Design the shaft of a 1,500 rpm servo motor, 4,000 a year. Stations count from the mounting face, positive into the motor. A plain 35 mm end (+0.01/0) for a clamped coupling or pulley reaches −79 mm; a seal lip runs at 4 mm. A 40 × 90 × 23 mm bearing sits at 15 to 38 mm, held by a DIN 471 ring in front, and a 30 × 72 × 19 mm bearing at 240 to 259 mm. Between them, from 49 to 209 mm, come two shrunk plates of 40 mm JS7 bore with bonded sheets of 40.09 mm bore between them. A coder coupling of 10 mm bore with a set screw ends at 271 mm. The load is 4.4 kN radially at −39.5 mm, with 80 N m peak torque, and the rotor reaches 100 °C.

Bending governs. Just before the front seat, at 8 mm, 4.4 kN × 47.5 mm gives about 50 MPa in the 35 mm diameter; 80 N m adds only 9.5 MPa of shear. C45 carries that with room for the notch at the ring groove, and it can be induction hardened under the seal lip.

The shaft is turned from bar. A 49 mm collar from 38 to 49 mm stops the front bearing on one side and the first plate on the other. One 40.05 mm seat serves plates and sheets: tight for the plates, 0.04 mm loose for bonding. Behind it a 38 mm neck leaves a shoulder for the rear bearing.

The output end and the three seats are ground between 60° centres in both ends, so they share one axis. Reliefs beside the shoulders let the wheel run out. A flat on the 10 mm stub takes the set screw.

CAD program (FreeCAD, mm):

```python
"""Shaft."""

import math
import FreeCAD as App
import Part
from FreeCAD import Vector

FRONT_L = 57
LEAD_IN = 0.5
LAMINATION_T = 0.5
LAMINATIONS = 288
STACK_L = LAMINATIONS * LAMINATION_T
REAR_AT = FRONT_L + STACK_L
FRONT_BEARING_BORE, FRONT_BEARING_WIDTH = 40, 23  # 6308
REAR_BEARING_BORE = 30  # 6306
FRONT_BEARING_AT, REAR_BEARING_AT = 15, 240
SEAT_PRESS = 0.01
SEAT_SLIDE = 0.02
SHAFT_RING_GROOVE, SHAFT_RING_GROOVE_W, SHAFT_RING_T = 37.5, 1.85, 1.75
SHAFT_D, SHAFT_OUT, SHAFT_CHAMFER, CENTRE_D = 35, 79, 1, 7
SEAT_START, COLLAR_D = 9, 49
PACK_D = 40
PACK_RUN_ON = 3
PLATE_SHRINK = 0.05
RELIEF_W, RELIEF_DEPTH = 2, 0.3  # for the grinding wheel at each shoulder
NECK_D, STUB_D, STUB_AT, SHAFT_END, STUB_CENTRE_D, FLAT_DEPTH, FLAT_L = 38, 10, 260, 271, 4, 0.5, 8
PLATE_T = 8
PACK_START, PACK_END = FRONT_L - PLATE_T, REAR_AT + PLATE_T
PACK_SEAT = PACK_D + PLATE_SHRINK


def slope(length, angle):
    return length * math.tan(math.radians(angle))


def half_section(points):
    """(radius, z) corners, to be revolved about Z."""
    corners = [Vector(r, 0, z) for r, z in points]
    return Part.Face(Part.makePolygon(corners + corners[:1]))


def shaft_steps(stock=0.0):
    """(radius, z) from the output end to the collar, and from the coder's end to the collar; stock is left on what is ground."""
    out, seat, pack, rear, stub = (SHAFT_D / 2 + stock, (FRONT_BEARING_BORE + SEAT_PRESS) / 2 + stock, PACK_SEAT / 2 + stock,
                                   (REAR_BEARING_BORE + SEAT_PRESS) / 2 + stock, (STUB_D - SEAT_SLIDE) / 2)
    c, shoulder, collar, pack_end = SHAFT_CHAMFER, FRONT_BEARING_AT + FRONT_BEARING_WIDTH, COLLAR_D / 2, PACK_END + PACK_RUN_ON
    front = [(SHAFT_D / 2 - c, -SHAFT_OUT), (out, c + stock - SHAFT_OUT), (out, SEAT_START - 1), (seat - stock - 1, SEAT_START), (seat, SEAT_START + 1 + stock), (seat, shoulder),
             (collar, shoulder)]
    back = [(stub - LEAD_IN, SHAFT_END), (stub, SHAFT_END - LEAD_IN), (stub, STUB_AT), (rear - stock - c, STUB_AT), (rear, STUB_AT - c - stock), (rear, REAR_BEARING_AT),
            (NECK_D / 2, REAR_BEARING_AT), (NECK_D / 2, pack_end + c), (pack, pack_end - stock), (pack, PACK_START), (collar, PACK_START)]
    return front, back


SHAFT_GROOVES = {"circlip": (SHAFT_RING_GROOVE, FRONT_BEARING_AT - SHAFT_RING_T, SHAFT_RING_GROOVE_W),  # diameter, start, width
                 "front relief": (FRONT_BEARING_BORE - 2 * RELIEF_DEPTH, FRONT_BEARING_AT + FRONT_BEARING_WIDTH - RELIEF_W, RELIEF_W),
                 "pack relief": (PACK_D - 2 * RELIEF_DEPTH, PACK_START, RELIEF_W),
                 "rear relief": (REAR_BEARING_BORE - 2 * RELIEF_DEPTH, REAR_BEARING_AT, RELIEF_W)}

front, back = shaft_steps()
centres = [(0, SHAFT_END - slope(STUB_CENTRE_D / 2, 60)), (STUB_CENTRE_D / 2, SHAFT_END)], [(CENTRE_D / 2, -SHAFT_OUT), (0, slope(CENTRE_D / 2, 60) - SHAFT_OUT)]
part = half_section(centres[0] + back + front[::-1] + centres[1]).revolve(Vector(0, 0, 0), Vector(0, 0, 1), 360)
for d, start, width in SHAFT_GROOVES.values():
    groove = half_section([(d / 2, start), (COLLAR_D, start), (COLLAR_D, start + width), (d / 2, start + width)])
    part = part.cut(groove.revolve(Vector(0, 0, 0), Vector(0, 0, 1), 360))
flat = Part.makeBox(2 * FLAT_DEPTH, STUB_D, 2 * FLAT_L, Vector(STUB_D / 2 - FLAT_DEPTH, -STUB_D / 2, SHAFT_END - FLAT_L))
part = part.cut(flat)

result = part.removeSplitter()
Part.show(result)
```
